Under a floor cleaning robot, two cleaning units each hang on a pair of arms that swing a few degrees as the floor rises and falls. Each arm needs a pivot bracket on the robot's flat steel base plate.

- Datum: the plate's surface and the bracket face beside the arm.
- Pivot axis 13 mm from the plate, square to that face.
- The arm is 3.04 mm thick with a 6.2 mm eye. It turns on a bought shoulder screw: shoulder 6 mm across and 3.5 mm long, then an M4 thread 7 mm long.
- Swing: up to 5° each way.
- Load: if a unit snags, the wheels can pull with 210 N, or 105 N fore and aft on each bracket.
- Half the brackets face left and half right; some hang below the plate. One pattern should serve all.
- Wet, dusty surroundings.
- 1,200 a year.

An angle of bent sheet gives a foot for the plate and an upright for the pivot in one piece, with no tool to pay for. I use 2.66 mm S235, laser cut, bent once and zinc plated against the wet.

The upright is tapped M4, 13 mm up. The sheet gives 3.8 turns of thread, and the 7 mm screw leaves enough behind it for a jam nut, so the swinging cannot unscrew the pivot.

The bracket is 26 mm wide. At 105 N the upright sees 105 × 13 = 1,365 N mm on a section modulus of 2.66 × 26²/6 = 300 mm³, under 5 MPa.

Two 4.5 mm holes in the foot, 14 mm apart, take M4 screws and stop it from turning. They sit 17 mm from the pivot face, so the screw heads land on flat metal beyond the bend. The piece is symmetrical about its middle, so turning it round makes the other hand. The upright's free corners are rounded to 4 mm.

CAD program (CadQuery, mm):

```python
"""Float bracket."""

import cadquery as cq

HEAVY = 2.66  # steel 12 gauge
BEND_R = {HEAVY: 3}
FLANGE, FLANGE_HOLE = 26, 17
CLEARANCE = {4: 4.5}
FLOAT_W = 26
FLOAT_H = 13
FLOAT_HOLES = 14

FLOAT_FEET = [(x, -FLANGE_HOLE) for x in (-FLOAT_HOLES / 2, FLOAT_HOLES / 2)]

half, top = FLOAT_W / 2, FLOAT_H + 8
outer = BEND_R[HEAVY] + HEAVY

part = (
    cq.Workplane("YZ")
    .moveTo(-FLANGE, 0)
    .lineTo(-outer, 0)
    .tangentArcPoint((0, outer), relative=False)
    .lineTo(0, top)
    .lineTo(-HEAVY, top)
    .lineTo(-HEAVY, outer)
    .tangentArcPoint((-outer, HEAVY), relative=False)
    .lineTo(-FLANGE, HEAVY)
    .close()
    .extrude(half, both=True)
    .edges("|Y and >Z")
    .fillet(4)
)

feet = cq.Workplane("XY").pushPoints(FLOAT_FEET).circle(CLEARANCE[4] / 2).extrude(HEAVY)
pivot = cq.Workplane("XZ").center(0, FLOAT_H).circle(4 / 2).extrude(HEAVY)

result = part.cut(feet).cut(pivot)
```
